Two solid-state relays sit in the base of an electric furnace, behind a service opening in its back. Each loses about 24 W. This cover keeps fingers off them and lets room air in.

Dimensions from the opening's centre:
- The opening is 180 mm wide and 120 mm high, with four M4 threads around it on 202 × 110 mm.
- On the wall, the mains box begins 120 mm to one side and the base's corner is 150 mm to the other. Above and below, 88 mm is free.
- Live terminals begin 60 mm inside the wall's outer face. A 12 mm test finger must not enter.
- Fans at the top of the furnace draw the air; at least 60 cm² should be open to it.
- It must withstand a push of 30 N, need a tool to remove, and be earthed through its screws.
- We build 60 furnaces a year.

Air and finger safety pull against each other, and narrow slots satisfy both. Each is 5 mm wide, far too narrow for a 12 mm finger, and 50 mm long. There are 28 of them, in two rows of 14, which give 28 × 245 = 6,900 mm², or 69 cm². The field is 161 × 108 mm, so every slot lies inside the 180 × 120 mm opening and none is blocked by the wall. The bars between neighbouring slots are 7 mm wide.

The plate itself is 220 × 150 mm. It laps the opening by 20 mm at the sides and 15 mm above and below, and stays 10 mm clear of the mains box. Its four 4.5 mm screw holes lie on the side laps.

It carries nothing but an occasional push, so flat 1.2 mm DC01 serves. The laser cuts outline, slots and holes in one go, and powder coating finishes it. Toothed screws cut through the powder for the earth.

The model, in build123d:

```python
"""Hatch."""

from build123d import *

SKIN_T = 1.2
CLEAR = {3: 3.4, 4: 4.5, 5: 5.5, 6: 6.6}
VENT_W, VENT_L, VENT_PITCH = 5, 50, 12
HATCH = (220, 150)
HATCH_SCREWS = (202, 110)
CUT = Mode.SUBTRACT

with BuildPart() as hatch:
    with BuildSketch():
        RectangleRounded(*HATCH, 4)
        with GridLocations(VENT_PITCH, VENT_L + 8, 14, 2):
            SlotOverall(VENT_L, VENT_W, rotation=90, mode=CUT)
        with GridLocations(*HATCH_SCREWS, 2, 2):
            Circle(CLEAR[4] / 2, mode=CUT)
    extrude(amount=SKIN_T)

result = hatch.part
```
